Design the output piece of a robot's second wrist joint, which carries the last joint at a distance. All depths are from the output hub's face. The hub has six M3 threads on a 24 mm circle and a 4 mm dowel, 6 mm proud, at 15 mm radius midway between two threads. The bearing's inner ring, 40 mm bore, ends at 2.5 mm; a 45 mm seal lip runs at 5 to 9 mm. This joint's own housing, 70 mm across, ends at 9 mm and must not be touched. The next housing, 66 mm across, has its 45 mm socket from 24.5 to 37.5 mm, with six radial M3 screws 6.5 mm inside the mouth and a 4 mm dowel at 19 mm radius in the floor, midway between two of these screws and, seen from the hub, 30° clockwise of the hub's dowel. Wiring with 8 mm plugs passes through the middle, and its rubber anchor, 15.6 mm across and 5 mm long, sits in the far end. Peak torque is 28 N m. 80 a year.

One turned piece keeps bearing pilot, seal land and spigot on one axis. I use 7075-T6 for strong threads at low weight, hard anodised because the seal's lip runs on it.

A 39.96 mm pilot centres it in the bearing. A collar 66 mm across bridges the gap and continues the next housing's outline. The 45.03 mm spigot is slightly tight in its socket. The collar's shoulder stands back 0.2 mm, so only the spigot's end bears.

The M3 screws would be very long if their heads sat at the far end, so 6 mm wells, 24 mm deep, bring them down to 13.5 mm above the hub. The bore is 13 mm, widened to 15 mm for the anchor. If friction gave way, the hub's dowel would take 28 / 0.015 = 1,870 N, about 150 MPa in shear.

The model, in build123d:

```python
"""Long spigot. The hub's face is z = 9.5 and the far end is z = -28, so a depth from the hub's face is 9.5 - z."""

from math import cos, radians, sin, tan
from types import SimpleNamespace as Sizes
from build123d import *

PITCH = {2: 0.4, 3: 0.5, 4: 0.7, 5: 0.8, 6: 1, 8: 1.25, 10: 1, 12: 1.75, 13: 0.75, 16: 1.5, 18: 1, 22: 1.5}  # M10 and from M13 on, fine threads
CLEARANCE = {2: 2.4, 3: 3.4, 4: 4.5, 5: 5.5, 6: 6.6, 8: 9, 12: 13}
COUNTERBORE = {3: 6, 4: 7.5, 5: 9.5, 8: 14}
SLIP = 0.04
LINK_FIT = 0.02  # play of a dowel in its second hole
LINK_GRIP = 0.03  # interference of a link's spigot in its socket
DOWEL = (4, 10)
RELIEF = 0.2  # a link's shoulder stands back, so that only the spigot's end bears
PINCH = 0.03  # the faces that clamp a crossed-roller bearing are turned to suit the measured stack, and press by this much
LEAD = 0.5  # lead-in chamfer
WRIST_SPACER = 15  # from z = 0 to the mouth of the next housing's socket
SMALL = Sizes(
    name="Small", barrel=70, end=93.5, port=66, port_z=56, port_x=50, spigot=45, spigot_bore=13, screws=6, screw=3,
    seal=52, ring_bore=50, ring_circle=62, roller=(40, 56, 8), shoulder=44, hub_circle=24, hub_seat=-4, hub_dowel=15,
    gear=14, cup=(11, 23, 2.4, 23.5), cup_circle=17, cup_screw=(4, 8), spline=(36.2, 50, 6), spline_circle=44, spline_screw=12, gear_screws=8,
    bearing="6802", ball=(15, 24, 5), inner_ring=17.9, collar=18, shaft_seal=(24, 3), motor_z=50, stator=(30, 50, 16), rotor=(17.5, 29, 10),
    shaft_end=14, nut=13, shaft_bore=10.5, tube=9.5, tube_bore=8.4, tube_seal=(15.9, 3.2), rear_bore=64, rear_z=67, rear_circle=57, brake=42, brake_hub=22, slot_floor=27.5, board=59,
    motor="0.2 N m 80 W", brake_torque="0.3 N m", preload=60, core=1.5, phase=1.3, grams=dict(roller=(30, 35), spline=42, cup=18, wave=35, stator=110, rotor=30, brake=(95, 18)))
ROLLER_Z = 7
HUB_Z = 9.5
SOCKET_DEPTH = 13
RADIAL_AT = 6.5
DOWEL_INSET = 3.5
HUB_DOWEL_DEPTH = 4
BOARD_THICK = 1.6
BOARD_BORE = 13
ANCHOR_SEAT = 15
ANCHOR_WEB = 2.4
ANCHOR_LIP = 1
ANCHOR_HEIGHT = ANCHOR_WEB + BOARD_THICK + ANCHOR_LIP
SMALL.plugs = dict(power_tube=(0, -9, 90, 2), power_port=(24, -10, 270, 2), motor=(-10.5, 24.2, 180, 3))
UP, DOWN = Vector(0, 0, 1), Vector(0, 0, -1)


def polar(r, angle, z=0.0):
    return Vector(r * cos(radians(angle)), r * sin(radians(angle)), z)


def spaced(count, first=0.0):
    return [first + k * 360 / count for k in range(count)]


def upward(face):
    return face if face.normal_at().Z > 0 else -face


def rounded(corners):
    """A face through corners (x, y), or (x, y, size): a radius if positive, a chamfer if negative."""
    edges, ends = [], []
    for before, corner, after in zip(corners[-1:] + corners[:-1], corners, corners[1:] + corners[:1]):
        at, size = Vector(*corner[:2]), corner[2] if len(corner) > 2 else 0
        u, v = ((Vector(*other[:2]) - at).normalized() for other in (before, after))
        half = radians(u.get_angle(v)) / 2
        reach = size / tan(half) if size > 0 else -size
        ends.append((at + u * reach, at + (u + v).normalized() * (size / sin(half) - size) if size > 0 else None, at + v * reach))
    for (start, middle, end), following in zip(ends, ends[1:] + ends[:1]):
        if (end - start).length > 1e-6:
            edges.append(Edge.make_line(start, end) if middle is None else Edge.make_three_point_arc(start, middle, end))
        if (following[0] - end).length > 1e-6:
            edges.append(Edge.make_line(end, following[0]))
    return upward(Face(Wire(edges)))


def turned(section):
    """Revolves a half section, drawn as (radius, z), about the z axis."""
    return revolve(Plane.XZ * section, Axis.Z)


def hole(at, along, d, depth, kind="through", sink=None, cone=None, unreamed=1):
    """kind: through, blind, reamed (blind), tapped (blind) or tapped through. sink: a counterbore (d, depth); cone: a countersink's diameter."""
    core = d - PITCH[d] if "tapped" in kind else d - 0.2 if kind == "reamed" else d
    drilled = depth + 1.6 * PITCH[d] if kind == "tapped" else depth + unreamed if kind == "reamed" else depth
    return Sizes(at=Vector(at), along=Vector(along), d=d, depth=depth, kind=kind, sink=sink, cone=cone, core=core, drilled=drilled)


def drill(holes):
    """Takes the holes out of the part that is being built."""
    tools = []
    for h in holes:
        r, point = h.d / 2, h.core / 2 / tan(radians(59))
        mouth = [(h.sink[0] / 2, 0), (h.sink[0] / 2, h.sink[1]), (r, h.sink[1])] if h.sink else [(h.cone / 2, 0), (r, h.cone / 2 - r)] if h.cone else [(r, 0)]
        foot = [(0, h.depth)] if "through" in h.kind else [(0, h.depth + point)] if h.kind == "blind" else [(h.core / 2, h.depth), (h.core / 2, h.drilled), (0, h.drilled + point)]
        section = Plane.XZ * rounded([(0, 0), *mouth, (r, h.depth), *foot])
        tools.append(Plane(h.at, z_dir=h.along) * Solid.revolve(section, 360, Axis.Z))
    add(tools, mode=Mode.SUBTRACT)


def radial_angles(m):
    return spaced(m.screws, 180 / m.screws)


def placed(plane, holes):
    return [Sizes(**{**vars(h), "at": plane.from_local_coords(h.at), "along": plane.from_local_coords(h.along) - plane.origin}) for h in holes]


def spigot_r(m):
    return (m.spigot + LINK_GRIP) / 2


def dowel_at(m):
    return Vector(m.spigot / 2 - DOWEL_INSET, 0, -SOCKET_DEPTH)


def spigot_screw_holes(m, bore=None):
    depth, kind = ((m.spigot - bore) / 2 + 0.5, "tapped through") if bore else (2.25 * m.screw, "tapped")
    return [hole(polar(spigot_r(m), a, -RADIAL_AT), -polar(1, a), m.screw, depth, kind) for a in radial_angles(m)]


def spigot_dowel_hole(m):
    return [hole(dowel_at(m), UP, DOWEL[0], DOWEL[1] / 2, "reamed")]


def output_neck(m, bore):
    """The end at the hub: the seal's land, the shoulder on the bearing's inner ring, and the pilot in it."""
    pilot, land = (m.roller[0] - SLIP) / 2, spigot_r(m)
    return [(land, ROLLER_Z - 1, -min(LEAD + LINK_GRIP / 2, land - m.shoulder / 2)), (m.shoulder / 2, ROLLER_Z - 1), (m.shoulder / 2, ROLLER_Z + PINCH), (pilot, ROLLER_Z + PINCH), (pilot, HUB_Z, -LEAD), (bore / 2, HUB_Z, -LEAD)]


def anchor_seat(m, end):
    """In a spigot's end; the harness pulls its anchor against the shoulder."""
    floor, way = end + ANCHOR_HEIGHT + RELIEF, BOARD_BORE / 2
    web = [(m.spigot_bore / 2, floor + ANCHOR_WEB), (way, floor + ANCHOR_WEB, -LEAD)] if m.spigot_bore > BOARD_BORE else []
    return [*web, (way, floor), (ANCHOR_SEAT / 2, floor), (ANCHOR_SEAT / 2, end, -LEAD)]


def hub_screw_holes(m, face, seat=None):
    return [hole(polar(m.hub_circle / 2, a, face), UP, CLEARANCE[m.screw], HUB_Z - face, sink=(COUNTERBORE[m.screw], (seat or m.hub_seat) - face)) for a in spaced(m.screws)]


def hub_dowel_at(m):
    """A dowel between the screws takes the torque from hub to spigot, and clocks the one to the other."""
    return polar(m.hub_dowel, radial_angles(m)[0], HUB_Z)


def neck_dowel_hole(m):
    return [hole(hub_dowel_at(m), DOWN, DOWEL[0] + LINK_FIT, DOWEL[1] - HUB_DOWEL_DEPTH + 0.5, "reamed")]


def long_spigot_section():
    """The half section; its collar sets the next housing further out."""
    end, spigot, collar = -WRIST_SPACER - SOCKET_DEPTH, spigot_r(SMALL), SMALL.port / 2
    return rounded([*anchor_seat(SMALL, end), (spigot, end, -LEAD), (spigot, RELIEF - WRIST_SPACER), (collar, RELIEF - WRIST_SPACER, -0.3), (collar, 0, -0.3), (spigot, 0), *output_neck(SMALL, SMALL.spigot_bore)])


SPACER_END = Plane.XY.offset(-WRIST_SPACER)


def long_spigot_holes():
    return hub_screw_holes(SMALL, -WRIST_SPACER - SOCKET_DEPTH) + placed(SPACER_END, spigot_dowel_hole(SMALL))


section = long_spigot_section()
holes = long_spigot_holes() + neck_dowel_hole(SMALL) + placed(SPACER_END, spigot_screw_holes(SMALL))

with BuildPart() as part:
    turned(section)
    if holes:
        drill(holes)

result = part.part
```
